We need the body of a small servo motor, 1,500 a year. Measure forward from its rear face; angles run anticlockwise seen from the front, with 90° up.

- Steel stator stack, 72.09 mm across, from 74 to 119 mm. It must hold 3.6 Nm even at 145 °C. A notch along its top is 3.1 mm wide and 1.5 mm deep. The winding's end turns, 67 mm across, reach from 54 to 139 mm.
- Bearing carrier, seated at 40 mm: 70 mm register, 73.4 mm rim, 10.4 mm ears. M5 screws on an 84 mm circle at 45, 135, 228 and 315°.
- Front flange, 88 mm square, at 161 mm: 74 mm register with O-ring, four M4 screws from 33° and a 3 mm dowel at 57°, all on 88 mm.
- Rear cover: four M3 screws from 30° on 85 mm.
- Cable glands M20 and M16 from above, at 17.5 mm, 19.5 mm left and right of centre.
- Four M6 mounting screws at 45° on 100 mm, driven from behind the flange.

Stay within the flange's outline.

One section runs the whole length, so I extrude it in 6063-T6, saw it to 161 mm and bore it from both ends. The profile is 82 mm square with its corners on a 103.5 mm circle, which leaves 5 mm of wall round the stack.

The 72 mm seat is 0.09 mm tight. Aluminium outgrows steel by 0.8 µm per kelvin there, so the grip ends near 130 °C. For 145 °C I add two radial holes for 3 mm pins: one enters the notch, and one stands in front of the stack.

The corners would cover the M6 screws, so they are milled back over 51.5 mm. Four 11 mm channels let the carrier's ears in from the rear. A 20° ramp from 76 to 74 mm leads the O-ring in. On the glands' centre lines the wall is 9.6 mm thick, and over 5 mm at their sides, enough to thread. Paint covers the outside; seats and threads stay bare.

The part in build123d (millimetres):

```python
"""Housing."""

from math import cos, radians, sin
from build123d import *

PITCH = {3: 0.5, 4: 0.7, 5: 0.8, 8: 1, 16: 1.5, 20: 1.5}
LEAD_IN = 0.5
EDGE = 0.3
BODY = 82
BODY_CORNER_D = 103.5
HOUSING_L = 161
RELIEF_L, RELIEF_EDGE, RELIEF_R = 51.5, 28, 9
GLAND_AT, GLAND_SIDE = 17.5, 19.5
GLAND_HOLE_DEPTH = 14
CHAMBER_D, CHAMBER_L = 74, 40
CARRIER_SEAT_D = 70
STATOR_SEAT_D = 72
FRONT_BORE_D = 74
MOUTH_D, MOUTH_L = 76, 2.8  # a 20 degree ramp for the flange's O-ring
SEAT_RELIEF_W = 2
WINDING_ROOM_D, WINDING_ROOM = 73, (50, 71)  # about 3 mm of air round the rear end turns
CHANNEL_W = 11  # takes an ear of the carrier
COVER_PCD, COVER_ANGLE, COVER_THREAD = 85, 30, 5
FLANGE_PCD, FLANGE_ANGLE, FLANGE_THREAD = 88, 33, 10
CARRIER_PCD, CARRIER_THREAD = 84, 12.3
EAR_ANGLES = (45, 135, 228, 315)  # one ear is out of step, so the carrier goes in one way only
DOWEL_ANGLE = 57
DOWEL_SLIP_D = 3.2
DOWEL_DEPTH = 5
SHEET_T, SHEETS = 0.5, 90
STACK_AT, STACK_L = 74, SHEETS * SHEET_T
PIN_D = 3
PIN_L = 6
PIN_TIGHT_D = 2.97
KEY_PIN_AT, KEY_PIN_ANGLE = 113, 90
STACK_PLAY = 0.5  # in front of the stack, which is built to its length within half a sheet
POWER_GLAND = dict(thread=20, flats=23, corners=24.2, hexagon=5.5, cable=11,
                   cap=23.2, cap_flats=23, lugs=25.2, cap_z=(6.4, 9, 14, 18), mouth=15.4, dome=3.6, turned=(-12, -18))
SIGNAL_GLAND = dict(thread=16, flats=18, corners=19, hexagon=5, cable=7.2,
                    cap=17.4, cap_flats=18, lugs=19.4, cap_z=(5.8, 8.3, 13, 16.6), mouth=10.8, dome=3.2, turned=(-20, -30))
STACK_END = STACK_AT + STACK_L
STATOR_PINS = [(KEY_PIN_AT, KEY_PIN_ANGLE), (STACK_END + STACK_PLAY + PIN_D / 2, KEY_PIN_ANGLE + 180)]
REARWARD, UPWARD = Rot(X=180), Rot(X=-90)
QUARTERS = (0, 90, 180, 270)


def polar(radius, angle):
    return radius * cos(radians(angle)), radius * sin(radians(angle))


def chamfered(corners):
    """A turned outline of (diameter, z); a third number chamfers that square corner."""
    sign = lambda v: (v > 0) - (v < 0)
    outline = []
    for k, (d, z, *size) in enumerate(corners):
        if size:
            for near in (corners[k - 1], corners[(k + 1) % len(corners)]):
                outline.append((d + 2 * size[0] * sign(near[0] - d), z + size[0] * sign(near[1] - z)))
        else:
            outline.append((d, z))
    return outline


def half_section(corners):
    """The face that is revolved about z."""
    with BuildSketch(Plane.XZ) as section:
        with BuildLine():
            Polyline([(d / 2, z) for d, z in chamfered(corners)], close=True)
        make_face()
    return section.sketch


def clipped_square(width, corner_d):
    with BuildSketch() as outline:
        Rectangle(width, width)
        Circle(corner_d / 2, mode=Mode.INTERSECT)
    return outline.sketch


def eared_circle(diameter, ear_w):
    """A circle with four ears round the carrier's screws."""
    with BuildSketch() as outline:
        Circle(diameter / 2)
        for angle in EAR_ANGLES:
            with Locations(polar(CARRIER_PCD / 4, angle)):
                SlotCenterToCenter(CARRIER_PCD / 2, ear_w, rotation=angle)
        fillet([v for v in outline.vertices() if abs(Vector(v).length - diameter / 2) < 0.01 and min(abs(v.X), abs(v.Y)) > 1], 3.5)
    return outline.sketch


def drill_depth(size, thread_depth):
    return thread_depth + 2 * PITCH[size]


def tapped_hole(size, depth):
    """A blind tapped hole at each current location."""
    CounterSinkHole(size / 2, size / 2 + 0.2, depth, counter_sink_angle=90)
    Hole((size - PITCH[size]) / 2, drill_depth(size, depth))


HOUSING_BORE = [
    (CHAMBER_D + 2 * LEAD_IN, 0), (CHAMBER_D, LEAD_IN), (CHAMBER_D, CHAMBER_L),
    (CARRIER_SEAT_D + 2 * LEAD_IN, CHAMBER_L), (CARRIER_SEAT_D, CHAMBER_L + LEAD_IN),
    (CARRIER_SEAT_D, WINDING_ROOM[0]), (WINDING_ROOM_D, WINDING_ROOM[0]),
    (WINDING_ROOM_D, WINDING_ROOM[1]), (CARRIER_SEAT_D, WINDING_ROOM[1]), (CARRIER_SEAT_D, STACK_AT),
    (STATOR_SEAT_D + 1, STACK_AT), (STATOR_SEAT_D + 1, STACK_AT + SEAT_RELIEF_W), (STATOR_SEAT_D, STACK_AT + SEAT_RELIEF_W),
    (STATOR_SEAT_D, STACK_END + 1), (FRONT_BORE_D, STACK_END + 4),
    (FRONT_BORE_D, HOUSING_L - MOUTH_L), (MOUTH_D, HOUSING_L)]

with BuildPart() as housing:
    extrude(clipped_square(BODY, BODY_CORNER_D), amount=HOUSING_L)
    revolve(half_section([(0, 0), *HOUSING_BORE, (0, HOUSING_L)]), axis=Axis.Z, mode=Mode.SUBTRACT)
    # Room for the heads of the mounting screws
    with BuildSketch(Plane.XY.offset(HOUSING_L)):
        with GridLocations(2 * RELIEF_EDGE + BODY, 2 * RELIEF_EDGE + BODY, 2, 2):
            RectangleRounded(BODY, BODY, RELIEF_R)
    extrude(amount=-RELIEF_L, mode=Mode.SUBTRACT)
    # Channels for the carrier's ears
    extrude(eared_circle(CHAMBER_D - 0.2, CHANNEL_W), amount=CHAMBER_L, dir=(0, 0, 1), mode=Mode.SUBTRACT)
    with Locations(Plane.XY.offset(HOUSING_L)):
        with PolarLocations(FLANGE_PCD / 2, 4, FLANGE_ANGLE):
            tapped_hole(4, FLANGE_THREAD)
        with Locations(polar(FLANGE_PCD / 2, DOWEL_ANGLE)):
            CounterSinkHole(DOWEL_SLIP_D / 2, DOWEL_SLIP_D / 2 + EDGE, DOWEL_DEPTH, counter_sink_angle=90)
    with Locations([Pos(*polar(COVER_PCD / 2, COVER_ANGLE + turn)) * REARWARD for turn in QUARTERS]):
        tapped_hole(3, COVER_THREAD)
    with Locations([Pos(*polar(CARRIER_PCD / 2, angle), CHAMBER_L) * REARWARD for angle in EAR_ANGLES]):
        tapped_hole(5, CARRIER_THREAD)
    with Locations([Pos(*polar(BODY / 2, angle), at) * Rot(Z=angle) * Rot(Y=90) for at, angle in STATOR_PINS]):
        Hole(PIN_TIGHT_D / 2, PIN_L)
    # Gland threads M20 x 1.5 and M16 x 1.5
    for side, gland in ((-1, POWER_GLAND), (1, SIGNAL_GLAND)):
        with Locations(Pos(side * GLAND_SIDE, BODY / 2, GLAND_AT) * UPWARD):
            Hole(gland["thread"] / 2, GLAND_HOLE_DEPTH)

result = housing.part
```
